Eleven steel flaps hang in a row across the front of a mower and stop thrown stones. They all swing on this one bar.

- The bar passes through two side plates, 6 mm thick, whose outer faces are 1,092 mm apart, and through two hangers 141.5 mm each side of the middle. All these holes are 13.5 mm.
- The flaps' knuckles have a bore of 13.5 mm. Each flap weighs about 0.33 kg, and four hang between a hanger and a side plate.
- It is pushed in from one side, after the flaps are in place, and must come out again to change a flap.
- It must not work its way out under vibration. It may stand out 30 mm at each side.
- Wet grass and hosing; the flaps must stay free.
- Yearly need: 300.

Since the bar has to slide through everything from one side, the end that goes in first can have no head or shoulder. The other end could have a head, but a second locknut saves forging or welding one. So the bar is a plain 12 mm rod of S235, cut to length, chamfered, threaded M12 at both ends and zinc-plated against rust that would seize the flaps.

In 13.5 mm holes and knuckles it has 1.5 mm of play, enough for holes that do not line up exactly and for some dirt.

The length is 1,130 mm, so 19 mm stands out at each side. A 2.5 mm washer and a 14.4 mm locknut fill 16.9 mm of that, and about 2 mm of thread shows. The locknuts keep the bar in without clamping the side plates together.

Between hanger and side plate the span is about 400 mm. Four flaps weigh 13 N there, and the rod sags by 0.05 mm.

The part in CadQuery (millimetres):

```python
"""Flap bar."""

import cadquery as cq

EDGE = 0.5
FLAP_BAR_D = 12
FLAP_BAR_L = 1130

result = (
    cq.Workplane("XY")
    .circle(FLAP_BAR_D / 2)
    .extrude(FLAP_BAR_L)
    .faces("<Z or >Z")
    .edges()
    .chamfer(EDGE)
)
```
